This is the bone inside a crawling robot's hollow arm, carrying load from the hand to the shoulder hub. The hub's end is 16 mm in diameter with two flats 12 mm apart, 6 mm long, of which 5.5 mm stands out past a 23.5 mm ring. A screw and a 24 mm washer clamp the piece there against that ring. From the hub's axis, x along the flats and y across them, the elbow lies at (80, -61) and the wrist at (146, -58). The arm's two shell halves need to be held at both and once in the upper arm, with M3 screws. Round each screw the outer half has a tapered spigot, 5.9 mm in diameter at its root and 2 mm long. The servo can put 5.8 N m through the hub, and a knock of 100 N may hit the wrist square to the arm's plane. Inside the forearm there is about 24 mm of width. Four a year are wanted.

All its points lie in one plane, so a flat plate does the job. It is laser-cut from 6 mm aluminium 6061-T6. The keyed hole is cut undersize and then milled, because a laser edge would leave play at the hub.

The key is 16.08 x 12.08 mm, 0.04 mm clear on each side, with 2.6 mm corners for a small cutter. At 5.8 N m the flats see about 60 MPa at their ends.

The knock bends the plate with 100 x 157 = 15.7 N m at the hub. A 32 mm eye keeps about 14 mm of metal beside the key, which gives at most 15,700 / (14 x 6² / 6) = 190 MPa if the washer's help is ignored, against a yield near 270. From there the bar tapers to 17 mm at the elbow and keeps that width to the wrist. Three 6.3 mm holes, at upper arm, elbow and wrist, let the shells' screws through and take the spigots, which locate the outer half with 0.2 mm of clearance all round.

The model, in build123d:

```python
"""Arm core."""

import math
from build123d import *

DRIVE_D = 16
DRIVE_FLATS = 12
CORE_T = 6
CORE_W = 17
CORE_EYE = 32
CORE_HOLE = 6.3
CORE_PLAY = 0.04
KEY_CORNER = 2.6
ELBOW, WRIST = (80, -61), (146, -58)
CORE_HOLES = [(ELBOW[0] * 0.45, ELBOW[1] * 0.45), ELBOW, WRIST]


def core_outline(grow=0.0):
    """Tapers from the eye to the elbow."""
    reach, eye, bar = Vector(ELBOW).length, CORE_EYE / 2 + grow, CORE_W / 2 + grow
    lean = (eye - bar) / reach
    flank = [(x + r * lean, r * math.sqrt(1 - lean**2)) for x, r in ((0, eye), (reach, bar))]
    with BuildSketch() as outline:
        Circle(eye)
        Polygon(*[(x, -y) for x, y in flank], *flank[::-1], align=None, rotation=math.degrees(math.atan2(ELBOW[1], ELBOW[0])))
        SlotCenterPoint((Vector(ELBOW) + Vector(WRIST)) / 2, WRIST, 2 * bar)
    return outline.sketch


stock = 0.0

with BuildPart() as core:
    with BuildSketch():
        add(core_outline())
        with Locations(*CORE_HOLES):
            Circle(CORE_HOLE / 2, mode=Mode.SUBTRACT)
    extrude(amount=CORE_T)
    with BuildSketch():  # milled to the hub's two flats
        RectangleRounded(DRIVE_D + 2 * (CORE_PLAY - stock), DRIVE_FLATS + 2 * (CORE_PLAY - stock), KEY_CORNER)
    extrude(amount=CORE_T, mode=Mode.SUBTRACT)

result = core.part
```
